- Upright pivot of a telescopic swing arm that supports the outer half of the board on a panel saw. It turns through 113 degrees as the carriage travels.
- Datum: top face of the lower pivot lug. The upper lug's underside is 484 mm higher. A fixed 25 mm shaft joins them.
- Two sealed ball bearings, 25 x 47 x 12 mm, run on the shaft. A sleeve of 32 mm outside diameter separates their inner rings, and spacers 4 mm long keep the bearings off the lugs.
- The steel arm meets the hub with a flat upright face, 35 mm from the shaft's axis, from 10 to 474 mm above the datum.
- Load: 650 N downward on the arm at 2.1 m from the axis, 1,365 Nm.
- The bearings must stay in line once the arm is attached.
- Dusty shop, no relubrication.
- 300 a year.

A moment of 1,365 Nm on two small bearings asks for the widest spacing that fits. The hub is therefore 476 mm long and fills the space between the lugs, apart from the two 4 mm spacers. The bearings' middles are 464 mm apart and take 1,365 / 0.464 = 2.9 kN each.

It is turned from thick S235 tube, which welds to the arm. The outside is 70 mm, so it just touches the arm's flat face, and the weld can run along 464 mm.

Welding on one side bends a hub. So the seats are only rough-bored at first and are finished in line on the welded arm. They are 12 mm deep and 46.98 mm in diameter, a light press fit for the 47 mm rings. The wall round them is 11.5 mm, which keeps them stiff.

Between the seats the bore is 40 mm. That leaves a shoulder of 3.5 mm for each outer ring and 4 mm of air round the sleeve.

The model, in build123d:

```python
"""Arm hub.

The origin is on the shaft's axis, in the hub's lower end: 4 mm above the top face of the lower pivot lug. z points up.
"""

from functools import cache
from build123d import *

SEAT_GRIP = 0.02
HUB_D = 70
HUB_L = 476
HUB_SEAT = 47 - SEAT_GRIP  # housing seats 6005


def outline(points, mode=Mode.ADD):
    """Sketch: a polygon through (u, v) or (u, v, corner radius)."""
    with BuildSketch() as sketch:
        Polygon(*[p[:2] for p in points], align=None)
        for u, v, r in (p for p in points if len(p) == 3):
            fillet(sketch.vertices().sort_by_distance((u, v, 0))[0], r)
    add(sketch.sketch, mode=mode)


def revolved(profile, mode=Mode.ADD):
    """Feature: the profile (r, z) turned about z."""
    with BuildSketch(Plane.XZ) as section:
        outline(profile)
    revolve(section.sketch, Axis.Z, mode=mode)


def arm_hub(seat):
    end = [(20, 12), (seat / 2, 12), (seat / 2, (49 - seat) / 2), (24.5, 0), (HUB_D / 2, 0)]
    with BuildPart() as p:
        revolved([*end, *[(r, HUB_L - z) for r, z in reversed(end)]])
    return p.part


@cache
def make_arm_hub():
    return arm_hub(HUB_SEAT)


result = make_arm_hub()
```
